We mould a rubber diaphragm for a pressure regulator and need the reinforcement inside it, 10,000 a year. Diameters are about the diaphragm's axis.
- The diaphragm's web is 2 mm thick and will follow the shape you choose. Rubber needs at least 0.8 mm on each side to flow.
- Discs of 32 mm diameter clamp the middle. The housing opens at 44 mm, and the web is free between the two.
- The middle moves 2.5 mm up and down from the level of the rim.
- Air at up to 1.5 MPa, in the proof test, can press from either side.
- The rim seals by a rubber bead from 47.4 to 50.6 mm, and the middle by a rubber hub from 4.8 to 8.0 mm. No air may creep along the reinforcement past either seal.

Rubber alone would balloon. Bowed to a radius of about 3.5 mm at 1.5 MPa, a 2 mm web carries 1.5 × 3.5 / 2 = 2.6 MPa, which stretches NBR a great deal. Woven polyester hardly stretches, and at 0.3 mm thick it leaves 0.85 mm of rubber on each side.

That stiffness rules out a flat cloth. The free span is 6 mm, and at full travel it would have to reach √(6² + 2.5²) = 6.5 mm. One shallow convolution, 1.6 mm deep, puts about 7.2 mm of cloth into the span. It has a 1.7 mm radius at the bottom and 1.5 mm shoulders, and lies wholly between discs and housing, so the clamped parts stay flat. The cloth is stretched over a warm ring that sets this shape, then trimmed.

The outer edge is at 50.6 mm, flush with the outside of the bead, so it comes out only beyond the seal. The 7 mm hole ends inside the hub, with 1.1 mm of rubber between cloth and bore.

The model, in build123d:

```python
"""Diaphragm cloth."""

from math import radians, sin
from build123d import *

BELLY_D = 44
DISC_D = 32
ROLL_R, ROLL_SHOULDER, ROLL_ANGLE, CLOTH_HOLE, CLOTH_T = 1.7, 1.5, 60, 7, 0.3
BEAD_D = 49
BEAD_W = 1.6
CLOTH_D = BEAD_D + BEAD_W  # its edge comes out only beyond the seal, so that no air wicks along it


def web_section(hole, d, thickness):
    """The diaphragm's web, with a shallow convolution that takes pressure from either side."""
    start = (DISC_D + BELLY_D) / 4 - (ROLL_R + ROLL_SHOULDER) * sin(radians(ROLL_ANGLE))
    with BuildSketch() as section:
        with BuildLine():
            last = Line((hole / 2, 0), (start, 0))
            for radius, turn in ((ROLL_SHOULDER, -ROLL_ANGLE), (ROLL_R, 2 * ROLL_ANGLE), (ROLL_SHOULDER, -ROLL_ANGLE)):
                last = JernArc(last @ 1, last % 1, radius, turn)
            Line(last @ 1, (d / 2, 0))
        trace(line_width=thickness)
    return section.sketch


with BuildPart() as cloth:
    with BuildSketch(Plane.XZ):
        add(web_section(CLOTH_HOLE, CLOTH_D, CLOTH_T))
    revolve(axis=Axis.Z)

result = cloth.part
```
